- Carries a limit switch on the side of a steel beam and lets a fitter shift it along the track.
- Datum: the first of two M5 threads in the beam's flat side. The second is 310 mm further along, at the same height.
- The switch's plate is 76 mm wide and held by two M5 screws, 50 mm apart, on the height of the beam's threads. It stands 24 mm off the beam, and its top folds back toward the beam, with the fold's underside 32 mm above the threads' height.
- The plate's middle sits 104 mm from the datum at one end of the track and 140 mm at the other. Allow 40 mm of adjustment either way with the same part.
- Load: a 0.3 kg switch and its roller's light push.
- Weld spatter, dust; 80 a year.

Adjustment along a line calls for a T-slot, and a slot is cheapest in an extruded profile that only needs sawing. I use 6063-T6, 24 mm deep to set the plate's distance, 60 mm high and 400 mm long.

The slot opens 9 mm wide and is 20 mm wide inside, so M5 slot nuts cannot turn. The fixing screws sit in the same slot: their 8.5 mm heads pass through its mouth and bear on the 10 mm back wall.

The nuts go in first, and the screw heads then keep them from sliding out. Between the heads the plate's middle can move from about 39 to 271 mm from the datum, which covers both stations with 40 mm to spare either way.

Two narrow grooves run along the front. The ends are deburred, two 5.5 mm holes are drilled, and the rail is anodised.

CAD program (FreeCAD, mm):

```python
"""Switch rail. x runs along the track from the rail's end, y = 0 is the beam's side, z = 0 the rail's lower edge; the first M5 thread, the datum, is at x = 60, z = 30."""

import FreeCAD as App
import Part
from FreeCAD import Vector

EDGE_BREAK = 0.5  # on cut edges that a hand meets, where a piece is too large to tumble
SWITCH_RAIL = (400, 24, 60)
SWITCH_RAIL_HOLES = (60, 370)
SLOT_Z = 30
M5_CLEAR = 5.5

length, deep, high = SWITCH_RAIL
slot = [(-deep, 4.5), (4 - deep, 4.5), (4 - deep, 10), (-10, 10)]

rail = Part.makeBox(length, deep, high, Vector(0, -deep, 0))
rail = rail.makeFillet(2, [e for e in rail.Edges if 1 < e.CenterOfMass.x < length - 1])

points = [Vector(0, y, SLOT_Z + z) for y, z in slot] + [Vector(0, y, SLOT_Z - z) for y, z in slot[::-1]]
profile = Part.Face(Part.makePolygon(points + points[:1]))
rail = rail.cut(profile.extrude(Vector(length, 0, 0)))
for z in (6, high - 14):
    rail = rail.cut(Part.makeBox(length, deep - 8, 8, Vector(0, -deep, z)))
rail = rail.removeSplitter()

ends = [e for e in rail.Edges if not 1 < e.CenterOfMass.x < length - 1]
rail = rail.makeChamfer(EDGE_BREAK, ends)

for x in SWITCH_RAIL_HOLES:
    rail = rail.cut(Part.makeCylinder(M5_CLEAR / 2, 10, Vector(x, 0, SLOT_Z), Vector(0, -1, 0)))

result = rail
Part.show(result)
```
